- Passes a servo motor's torque to the input hub of a hollow reducer in a robot's main joint.
- Datum: the hub's flat face, measured toward the motor. The hub has an 83 mm spigot, 8 long, a face out to 118 diameter, and six M6 threads on a 102 circle.
- Motor pinion: 22 teeth, module 2, 20° pressure angle. Its axis is 120 from the hub's, and its teeth lie from 0 to 23.
- A 65 mm cable sleeve, which doesn't turn with the gear, passes through the middle.
- Room in the gear case: radius 105, up to 26 from the datum.
- Peak torque on this gear 176 N m, about 700 rpm, both directions, in grease.
- Low backlash matters.
- 600 a year, two per robot.

The centre distance fixes the teeth: 2 × 120 / 2 − 22 = 98. At peak they carry 176 / 0.098 = 1.8 kN. Over a 20 mm face that is 1,800 / (20 × 2) = 45 MPa before the form factor, which is light for case-hardened 16MnCr5. The teeth lie from 2 to 22, inside the pinion's width.

The blank is turned, hobbed and hardened. Only the 83 mm bore is ground afterwards, because it centres the gear on the hub. Each tooth is thinned by 0.05, which leaves the mesh some play for hardening run-out.

The web is 10 thick under the screws and 8 outside them, and sits at the hub end of the rim. The M6 heads bear 10 from the datum and end at 16, so they hide inside the rim's width and need no extra length in the case. At 10 kN each the screws hold 6 × 10 × 0.15 × 51 = 460 N m by friction.

The part in build123d (millimetres):

```python
"""Centre gear. The hub's face, the brief's datum, lies at z = -34, and the motor lies toward -z."""

from math import acos, atan2, cos, hypot, pi, radians, sin, tan
from typing import NamedTuple
from build123d import *

CLEARANCES = {3: 3.4, 4: 4.5, 5: 5.5, 6: 6.6, 8: 9, 10: 11, 12: 13.5, 16: 17.5, 20: 22}  # ISO 273, medium
COUNTERBORES = {3: 6, 4: 7.5, 5: 9.5, 6: 11, 8: 14, 10: 17.5, 12: 20, 16: 26}
POINT = tan(radians(31))  # depth of a drill's point, by its radius


class Holes(NamedTuple):
    """Like holes that start in one face, whose z points out of the metal."""
    face: Plane
    spots: list
    d: float  # drill or reamer
    depth: float
    through: bool = False
    thread: tuple = None  # size, pitch, length
    sink: tuple = None  # counterbore or spot face: diameter, and how far it rises above the face
    reamed: bool = False
    slot: list = None  # the outline of a milled slot of the same width and depth


def clearance(face, spots, size, grip, sunk=0):
    """Screw holes; the heads bear on the face, which lies `sunk` below the surface."""
    return Holes(face, spots, CLEARANCES[size], grip, True, sink=(COUNTERBORES[size], sunk) if sunk else None)


def polar(r, angle):
    return (r * cos(radians(angle)), r * sin(radians(angle)))


def circle_of(count, r, start=0):
    return [polar(r, start + 360 * k / count) for k in range(count)]


def down(z, frame=Plane.XY):
    """The face at z in a frame, looking along -z; x is kept, so y turns round."""
    return Plane(frame.offset(z).origin, frame.x_dir, -frame.z_dir)


def runs(circles):
    """The straight runs of a belt: start, end, and the direction of the outward normal."""
    lines = []
    for (u, v, r), (s, t, q) in zip(circles, circles[1:] + circles[:1]):
        normal = atan2(t - v, s - u) - acos((r - q) / hypot(s - u, t - v))
        lines.append(((u + r * cos(normal), v + r * sin(normal)), (s + q * cos(normal), t + q * sin(normal)), normal))
    return lines


def chamfered(profile):
    """A turned profile (r, z) or (r, z, chamfer), with its chamfers as points."""
    points = []
    for before, (r, z, *size), after in zip(profile[-1:] + profile, profile, profile[1:] + profile[:1]):
        for other in (before, after) if size else ():
            share = size[0] / hypot(other[0] - r, other[1] - z)
            points.append((r + (other[0] - r) * share, z + (other[1] - z) * share))
        points += [] if size else [(r, z)]
    return points


class Cycloid(NamedTuple):
    """A hollow two-stage cycloidal reducer. z = 0 is the face on which its case is bolted; the output lies toward +z."""
    pilot_r: float
    flange_r: float
    flange: float
    body_r: float
    body_end: float
    seal_r: float
    out_r: float
    out_face: float
    case_spots: list
    out_spots: list
    sleeve_r: float
    gear_teeth: int
    gear_screw_r: float
    ratio: float


LARGE = Cycloid(130, 173.5, 26, 142, 62, 115, 100, 72, circle_of(8, 158, 22.5), circle_of(9, 88), 32.5, 98, 51, 34.86)  # RV-200C
HUB_FACE = -34
GEAR_BACK = -56
MODULE = 2
BACKLASH = 0.05


def centre_gear_profile(size):
    tip, pilot = MODULE * (size.gear_teeth + 2) / 2, size.sleeve_r + 9
    return [(pilot, HUB_FACE - 10, 0.5), (tip - 16, HUB_FACE - 10), (tip - 14, GEAR_BACK), (tip, GEAR_BACK, 0.5), (tip, HUB_FACE - 2, 0.5),
            (size.gear_screw_r + 10, HUB_FACE - 2), (size.gear_screw_r + 8, HUB_FACE), (pilot, HUB_FACE, 0.5)]


def centre_gear_holes(size):
    return clearance(down(HUB_FACE - 10), circle_of(6, size.gear_screw_r), 6, 10)


def loop(circles, frame=Plane.XY):
    edges, lines = [], runs(circles)
    at = lambda u, v: frame.from_local_coords((u, v, 0))
    for (u, v, r), (_, start, before), (end, onward, after) in zip(circles, lines[-1:] + lines, lines):
        if abs(r) > 1e-6:
            turn = (after - before) % (2 * pi) if r > 0 else -((before - after) % (2 * pi))
            edges.append(Edge.make_three_point_arc(at(*start), at(u + r * cos(before + turn / 2), v + r * sin(before + turn / 2)), at(*end)))
        edges.append(Edge.make_line(at(*end), at(*onward)))
    return Wire(edges)


def outline(circles, frame=Plane.XY):
    return Face(loop(circles, frame))


def section(profile):
    """The half section of a turned piece, to be revolved about z."""
    return Face(Wire.make_polygon([(r, 0, z) for r, z in chamfered(profile)]))


def prism(circles, start, end, frame=Plane.XY):
    return Solid.extrude(outline(circles, frame.offset(start)), frame.z_dir * (end - start))


def hole_cutter(holes):
    r, flat = holes.d / 2, holes.through or holes.sink and not holes.sink[1]
    profile = [(0, 0), (r, 0), (r, -holes.depth - 0.01 * holes.through), (0, -holes.depth - 0.01 * holes.through - (0 if flat else r * POINT))]
    if holes.reamed and holes.d > 13 and not holes.through:  # a large reamer leaves a step above the drill's cone
        profile[2:] = [(r, 0.5 - holes.depth), (r - 0.25, 0.5 - holes.depth), (r - 0.25, -holes.depth), (0, -holes.depth - (r - 0.25) * POINT)]
    if holes.thread:
        size, _, length = holes.thread
        profile[1:2] = [(size / 2, 0), (size / 2, -length), (r, -length)]
        profile = [(0, 0), (size / 2, 0), (size / 2, -length - 0.01), (0, -length - 0.01)] if holes.through else profile
    if holes.sink and holes.sink[1]:
        profile[0:1] = [(0, holes.sink[1] + 0.01), (holes.sink[0] / 2, holes.sink[1] + 0.01), (holes.sink[0] / 2, 0)]
    return Solid.revolve(section(profile), 360, Axis.Z)


def drill(*patterns):
    """Feature: cuts patterns of holes into the part that is being built."""
    cutters = [hole_cutter(holes) for holes in patterns]
    cut(*[cutter.moved(holes.face.location * Pos(*spot)) for holes, cutter in zip(patterns, cutters) for spot in holes.spots],
        *[prism(holes.slot, -holes.depth, 0, holes.face) for holes in patterns if holes.slot])


def cut(*solids):
    """Feature: takes solids away."""
    add(list(solids), mode=Mode.SUBTRACT)


def flank(module, teeth, backlash, foot, top):
    """Half of the gap between two involute teeth, whose middle lies on +x: radius and angle, from the foot to the top."""
    pitch, pressure = module * teeth / 2, radians(20)
    base = pitch * cos(pressure)
    involute = lambda r: tan(acos(min(base / r, 1))) - acos(min(base / r, 1))
    start = max(base, pitch - foot)
    points = [(r, (pi * module / 2 + backlash) / 2 / pitch + involute(r) - involute(pitch)) for r in (start + (pitch + top - start) * (k / 5) ** 1.3 for k in range(6))]
    return ([(pitch - foot, points[0][1])] if start > pitch - foot else []) + points


def gap_wire(points):
    """Both flanks and the root, from points (x, y) of one flank."""
    sides = [[(x, way * y, 0) for x, y in points] for way in (1, -1)]
    return Wire([Edge.make_spline(sides[0]), Edge.make_line(sides[0][-1], sides[1][-1]), Edge.make_spline(sides[1][::-1]), Edge.make_line(sides[1][0], sides[0][0])])


def spur_teeth(module, teeth, start, end, backlash=BACKLASH):
    """Feature: hobbed teeth, with a gap on +x."""
    gap = Face(gap_wire([(r * cos(a), r * sin(a)) for r, a in flank(module, teeth, backlash, 1.25 * module, 1.2 * module)]))
    with PolarLocations(0, teeth):
        add(Solid.extrude(gap.moved(Pos(0, 0, start)), (0, 0, end - start)), mode=Mode.SUBTRACT)


size = LARGE

with BuildPart() as gear:
    revolve(section(centre_gear_profile(size)), Axis.Z)
    drill(centre_gear_holes(size))
    spur_teeth(MODULE, size.gear_teeth, GEAR_BACK, HUB_FACE - 2)

result = gear.part
```
